Four of these carry the two removable bumpers of a 525 kg outdoor robot, two at each end; 240 a year.

Measure from the frame's end face, along the arm's level centre line. The arm is a permanent part of the steel frame. It starts on a cross tube 25 mm high, whose centre is 2.5 mm above the line. A square bar lies across its top, 20 mm above the line, from 5.6 to 21.6 mm out. An end plate at 26.6 to 28.5 mm is cut to suit the arm.

The bumper brings a steel spigot, 20 wide and 35 high, which reaches back from 91.5 to 51.5 mm. An M8 bolt crosses it level at 70.5 mm. The weld at the spigot's root needs the last 5 mm free.

The wheels can push with 3 kN. Assume that one arm takes all of it, lengthwise. Rain and road salt.

The spigot wants a socket and the crossbar a flat top 20 mm above the line, so a rectangular tube does both jobs, with only its weld bead to dress inside. I take 40 × 25 × 2 in S355, which welds to the frame. Its inside, 21 × 36, leaves 0.5 mm on each side of the spigot. The bead of the tube's own seam could use that up, so it is ground flush over the outer 35 mm, where the spigot enters, before the arm is welded in.

It is sawn square to 86.5 mm, which stops 5 mm short of the bumper and clears the weld there. One 9 mm hole in each side wall, 70.5 mm from the frame, takes the M8 bolt.

The bolt carries the push, because the tube's end touches nothing. With 3 kN on two 2 mm walls, the bearing pressure is 3000 / (2 × 2 × 8) = 94 MPa, far below yield. The hole's centre is 16 mm from the free end, which leaves 11.5 mm of metal for a pull when the robot is dragged by its bumper.

The part in FreeCAD (millimetres):

```python
"""Bumper arm. It lies along x, with the origin in the middle of its length: the frame's end face is at x = -43.25, and the bumper is toward +x."""

import FreeCAD as App
import Part
from FreeCAD import Vector

CLEAR = {3: 3.4, 4: 4.5, 5: 5.5, 6: 6.6, 8: 9, 10: 10.2}  # clearance holes by screw size
TUBE, TUBE_WALL, TUBE_R = 25, 2, 3
STATION_PITCH = 338  # four cross frames
STATIONS = [STATION_PITCH * k for k in (-1.5, -0.5, 0.5, 1.5)]
FRAME_X = STATIONS[-1] + TUBE / 2
BUMPER_X = 611
BUMPER_H = 40
BUMPER_BOLT_X = 590


def rounded_bar(length, width, height, radius):
    bar = Part.makeBox(length, width, height, Vector(-length / 2, -width / 2, -height / 2))
    return bar.makeFillet(radius, [e for e in bar.Edges if e.BoundBox.XLength > length / 2])


BUMPER_ARM_L = BUMPER_X - FRAME_X - 5  # it ends short of the weld on the bumper plug
BUMPER_BOLT_AT = BUMPER_BOLT_X - FRAME_X - BUMPER_ARM_L / 2

outside = rounded_bar(BUMPER_ARM_L, TUBE, BUMPER_H, TUBE_R)
inside = rounded_bar(BUMPER_ARM_L + 2, TUBE - 2 * TUBE_WALL, BUMPER_H - 2 * TUBE_WALL, TUBE_R - TUBE_WALL)
bolt_hole = Part.makeCylinder(CLEAR[8] / 2, TUBE + 2, Vector(BUMPER_BOLT_AT, -TUBE / 2 - 1, 0), Vector(0, 1, 0))

result = outside.cut(inside).cut(bolt_hole)
Part.show(result)
```
